This is the frame of a pair of locking pliers for oil filters, and the half that rests in the palm. Datum: the moving jaw's pivot; x runs to the tail, y to the palm.

- Fixed jaw: an 8 mm thick tang, on 5 mm rivets at (-10, 11.7) and (13.4, 6.3); up to 7.75 kN on the front one.
- Moving jaw's pivot pin at (0, 0): 5.9 mm through one side, a 5.1 mm end in the other; 7 kN.
- A link, 5 mm thick, comes from the -y side. Its 12 mm ball foot slides on the line y = 5.3 from x = 82 to 107 and reaches 5.2 mm to one side of the middle plane. It is put in from below and pushes 2.2 kN toward +y.
- An M8 × 1.25 screw on that line backs the foot with 5.7 kN; its full thread reaches forward to x = 115.2 when out.
- A spring's round loop, 4.6 mm inside, is held at (53.5, 6.4) and pulls 28 N toward (1.5, -14.6).
- Oil, damp and salt; 20,000 a year.

The handle has to hold a flat jaw, guide a ball and carry a thread, all in line. One 2.5 mm blank of 16MnCr5 can do all three, and the volume pays for its dies.

The head is a channel, 13.2 mm outside, which leaves 8.2 mm for the tang. At the pivot, half of 7 kN on a 5.1 mm hole in 2.5 mm sheet is 275 MPa. Behind it the sheet closes to a 17.2 mm grip with a 12.2 mm bore for the foot. An 11 mm mouth lets the foot in and narrows to a 5.5 mm slot for the link.

The tail is swaged to a 12 mm collar from x = 115 to 125, tack welded across its seam and tapped, so 9.8 mm of thread still holds with the screw out. A 3 mm tab, lanced from the back and curled, takes the spring's loop. Its bends are 1.5 thicknesses inside, so that this steel doesn't crack.

The part in CadQuery (millimetres):

```python
"""Fixed handle."""

import math
import cadquery as cq


def polar(start, length, angle):
    return start[0] + length * math.cos(math.radians(angle)), start[1] + length * math.sin(math.radians(angle))


ORIGIN = (0, 0)
AXIS_Y = 5.3  # grip and screw
A = ORIGIN  # moving jaw in the fixed handle
TANG_RIVETS = [(-10, 11.7), (13.4, 6.3)]
RIVET_HOLE = 5.1
PIVOT_HOLE = 6
JAW_T = 8
TANG_PLAY = 0.2  # across the channel, so that the plated tang slips in; its rivets then draw the cheeks on
EYE = (0.6, -15)
FIXED_SHEET, FORM_DEPTH = 2.5, 50  # thick enough for the toggle's thrust, and to be tapped itself
CHEEKS, HEAD_R = JAW_T + TANG_PLAY + 2 * FIXED_SHEET, 2.5 * FIXED_SHEET
GRIP_D, GRIP_FROM, GRIP_TO = 17.2, 72, 106.5
NECK_FROM = GRIP_TO + 2  # inside
COLLAR_D, COLLAR_FROM, COLLAR_TO, COLLAR_EDGE = 12, 115, 125, 0.5  # swaged shut, tack welded and tapped
MOUTH, MOUTH_FROM, MOUTH_TO = 11, 55, 67.5  # lets the link's foot in
SLOT, SEAM = 5.5, 0.3  # between the grip's turned-in edges, and under the collar
RIB_W, RIB_H, TACK_R, TACK_H = 2.2, 0.5, 5, 1
FIXED_BACK = cq.Edge.makeSpline(
    [cq.Vector(*p) for p in [(-21, 22.1), (0, 20.8), (28, 16.9), (50, 14.9), (GRIP_FROM, AXIS_Y + GRIP_D / 2)]],
    tangents=[cq.Vector(1, 0), cq.Vector(1, 0)],
)
FIXED_RIM = [(-20.5, 23), (-20, 11), (-16.3, -0.5), (-7.6, -7.7), (4.3, -7.7), (23.5, -4), (44, -1.6), (59, -1.6), (GRIP_FROM + 1, -2.4)]
FIXED_SECTIONS = [(26, CHEEKS, HEAD_R, FORM_DEPTH), (GRIP_FROM, GRIP_D, GRIP_D / 2 - 0.1, GRIP_D)]
TAB_W, TAB_L, TAB_ROOT_Y, TAB_CURL, WINDOW_R = 3, 15, 13.9, 75, 1  # spring tab, lanced from the back and curled to a hook
TAB_R = 2 * FIXED_SHEET  # middle of both its bends: 1.5 thicknesses inside, the least for this steel
THREAD = 8
SPRING_L, SPRING_ANGLE = 56, 22  # at its longest
HOOK = polar(EYE, 1, SPRING_ANGLE)
TAB_HOOK = polar(HOOK, SPRING_L, SPRING_ANGLE)


def blend(sections, x):
    """Width, corner radius and depth at x, eased from one section to the next."""
    for (x0, *near), (x1, *far) in zip(sections, sections[1:]):
        if x <= x1:
            ease = (1 - math.cos(math.pi * max(x - x0, 0) / (x1 - x0))) / 2
            return [a + (b - a) * ease for a, b in zip(near, far)]
    return sections[-1][1:]


def trough(back, sections, wall, count=24):
    """What a channel bounds, outside (wall 0) or inside. It opens toward -y."""
    wires = []
    for k in range(count + 1):
        top = back.positionAt(k / count)
        width, radius, depth = blend(sections, top.x)
        floor = wall / back.tangentAt(k / count).x
        y0, y1, z = top.y - depth + floor, top.y - floor, width / 2 - wall
        corners = [cq.Vector(top.x, y, z) for y, z in [(y0, -z), (y1, -z), (y1, z), (y0, z)]]
        outline = cq.Wire.makePolygon(corners, close=True)
        wires.append(outline.fillet(radius - wall, outline.Vertices()))
    return cq.Workplane(obj=cq.Solid.makeLoft(wires))


grip, collar, bore, wall = GRIP_D / 2, COLLAR_D / 2, THREAD / 2, FIXED_SHEET
curl = polar(TAB_HOOK, TAB_R - wall / 2, SPRING_ANGLE)  # the spring's loop lies in its hollow
collar_x, tab_x = (COLLAR_FROM + COLLAR_TO) / 2, curl[0] - TAB_R

cheeks = (
    cq.Workplane("XY")
    .moveTo(*FIXED_RIM[0])
    .spline(FIXED_RIM[1:], includeCurrent=True)
    .lineTo(FIXED_RIM[-1][0], FIXED_RIM[0][1])
    .close()
    .extrude(GRIP_D, both=True)
)

# round grip, neck and collar
tube = (
    cq.Workplane("XY", origin=(0, AXIS_Y, 0))
    .moveTo(GRIP_FROM, 0)
    .lineTo(GRIP_FROM, grip)
    .lineTo(GRIP_TO, grip)
    .tangentArcPoint((COLLAR_FROM, collar), relative=False)
    .lineTo(COLLAR_TO - COLLAR_EDGE, collar)
    .tangentArcPoint((COLLAR_TO, collar - COLLAR_EDGE), relative=False)
    .lineTo(COLLAR_TO, 0)
    .close()
    .revolve(360, (0, 0, 0), (1, 0, 0))
)

# ribs where the closing dies meet
ribs = cq.Workplane("XY", origin=(collar_x - 1, AXIS_Y, 0)).box(COLLAR_TO - COLLAR_FROM + 1, RIB_W, COLLAR_D + 2 * RIB_H)

# mouth, slot and seam
edge = [(MOUTH_FROM, MOUTH / 2), (MOUTH_TO, MOUTH / 2), (GRIP_FROM + 1, SLOT / 2), (NECK_FROM, SLOT / 2),
        (COLLAR_FROM - 1, SEAM / 2), (COLLAR_TO, SEAM / 2)]
opening = (
    cq.Workplane("XZ", origin=(0, AXIS_Y, 0))
    .polyline(edge + [(x, -z) for x, z in reversed(edge)])
    .close()
    .extrude(GRIP_D)
)

# tack weld across the seam
tack = cq.Workplane("XY", origin=(collar_x, AXIS_Y - collar - TACK_H + TACK_R, 0)).sphere(TACK_R)

# bore and thread
hollow = (
    cq.Workplane("XY", origin=(0, AXIS_Y, 0))
    .polyline([(GRIP_FROM, 0), (COLLAR_TO + 1, 0), (COLLAR_TO + 1, bore), (COLLAR_FROM - 1, bore), (NECK_FROM, grip - wall), (GRIP_FROM, grip - wall)])
    .close()
    .revolve(360, (0, 0, 0), (1, 0, 0))
)

# window and spring tab
window = (
    cq.Workplane("XY", origin=(tab_x - TAB_R + TAB_L / 2, TAB_ROOT_Y, 0))
    .box(TAB_L, 3 * wall, TAB_W)
    .edges("|Y")
    .fillet(WINDOW_R)
)
tab = (
    cq.Workplane("XY")
    .moveTo(tab_x - TAB_R - 1, TAB_ROOT_Y + wall / 2)
    .lineTo(tab_x - TAB_R, TAB_ROOT_Y + wall / 2)
    .tangentArcPoint((tab_x + wall / 2, TAB_ROOT_Y - TAB_R), relative=False)
    .lineTo(tab_x + wall / 2, curl[1])
    .tangentArcPoint(polar(curl, TAB_R - wall / 2, 180 + TAB_CURL), relative=False)
    .lineTo(*polar(curl, TAB_R + wall / 2, 180 + TAB_CURL))
    .threePointArc(polar(curl, TAB_R + wall / 2, 180 + TAB_CURL / 2), (tab_x - wall / 2, curl[1]))
    .lineTo(tab_x - wall / 2, TAB_ROOT_Y - TAB_R)
    .tangentArcPoint((tab_x - TAB_R, TAB_ROOT_Y - wall / 2), relative=False)
    .lineTo(tab_x - TAB_R - 1, TAB_ROOT_Y - wall / 2)
    .close()
    .extrude(TAB_W / 2, both=True)
)

# through both cheeks: at the pivot the near one takes a rivet's shoulder, the far one its tenon
rivet_holes = cq.Workplane("XY").pushPoints(TANG_RIVETS + [A]).circle(RIVET_HOLE / 2).extrude(CHEEKS, both=True)
shoulder_hole = cq.Workplane("XY").pushPoints([A]).circle(PIVOT_HOLE / 2).extrude(CHEEKS)

result = (
    trough(FIXED_BACK, FIXED_SECTIONS, 0)
    .cut(trough(FIXED_BACK, FIXED_SECTIONS, wall))
    .intersect(cheeks)
    .union(tube)
    .union(ribs)
    .cut(opening)
    .union(tack)
    .cut(hollow)
    .cut(window)
    .union(tab)
    .cut(rivet_holes)
    .cut(shoulder_hole)
)
```
